Fingers turn this piece to set the force of one clamp spring on a climbing robot. It seats the spring's end, and a guide rod runs through it.

Measured along the spring from the pivot that holds it, backward positive, mm:
- The pivot is stainless, with an M16 × 1 thread from −6 to 2. Its twin thread is 23 away, side by side.
- The spring, 12.5 mm outside, bears at 8 in mid-setting. The setting must move 6 each way with at least 4 mm of full thread engaged.
- A bronze seat lies between spring and screw: flange 12.6 × 1, then a spigot of 8.04, 2.8 long, to be pressed in.
- In mid-setting a stop on the rod stands at 16 and needs 4 of free travel.
- Spring load up to 160 N; the stop can press the other way with 310 N.
- 48 a year.

The spring has to bear behind the thread, yet the space behind is short. So the screw is a hollow cup: a 13 mm bore takes the spring inside the M16 thread, and only a 4 mm head stands behind it. That leaves the rod's stop its 4 mm.

The threaded part is 17 mm long, so 4.5 mm of full thread still engages when the screw is right out. The thread ends in a 1.5 mm relief under the head. The wall there is only 0.75 mm, but 160 N over 32 mm² is 5 MPa.

The head is 22 mm across, which leaves 1 mm to its twin, and is knurled for the fingers. Its floor is 3 mm thick and bored 8 mm for the seat's spigot.

Brass turns on stainless without seizing and cuts a clean fine thread. Thread, knurl, cup and bore are made in one chucking, so they run true.

The model, in CadQuery:

```python
"""Trim screw. A knurled cup for one spring. For each size of tube that the robot climbs, it is turned until 4 is left between its head and the stop on the rod, which sets the spring's force.
The spring keeps it where it is set. The origin is under its head, 8 behind the pivot in mid-setting, and z points backward"""

import cadquery as cq

LEAD_IN = 0.3
CUP_D = 13
TRIM_D = 16
TRIM_PITCH = 1
TRIM_L = 17
TRIM_HEAD = (22, 4)
SEAT_FLANGE = (12.6, 1)
SEAT_SPIGOT_D = 8

TRIM_RELIEF = 1.5 * TRIM_PITCH

r, neck, (head, top) = TRIM_D / 2, (TRIM_D - TRIM_RELIEF) / 2, (TRIM_HEAD[0] / 2, TRIM_HEAD[1])

thread = (
    cq.Workplane("XY", origin=(0, 0, -TRIM_L))
    .circle(r)
    .extrude(TRIM_L - TRIM_RELIEF)
    .edges("<Z")
    .chamfer(0.5)
)
relief = cq.Workplane("XY").circle(neck).extrude(-TRIM_RELIEF)

screw = (
    cq.Workplane("XY")
    .circle(head)
    .extrude(top)
    .edges("%CIRCLE")
    .chamfer(LEAD_IN)
    .union(relief)
    .union(thread)
    .faces("<Z")
    .workplane(origin=(0, 0, -TRIM_L))
    .cboreHole(SEAT_SPIGOT_D, CUP_D, TRIM_L + SEAT_FLANGE[1])
)

result = screw
```
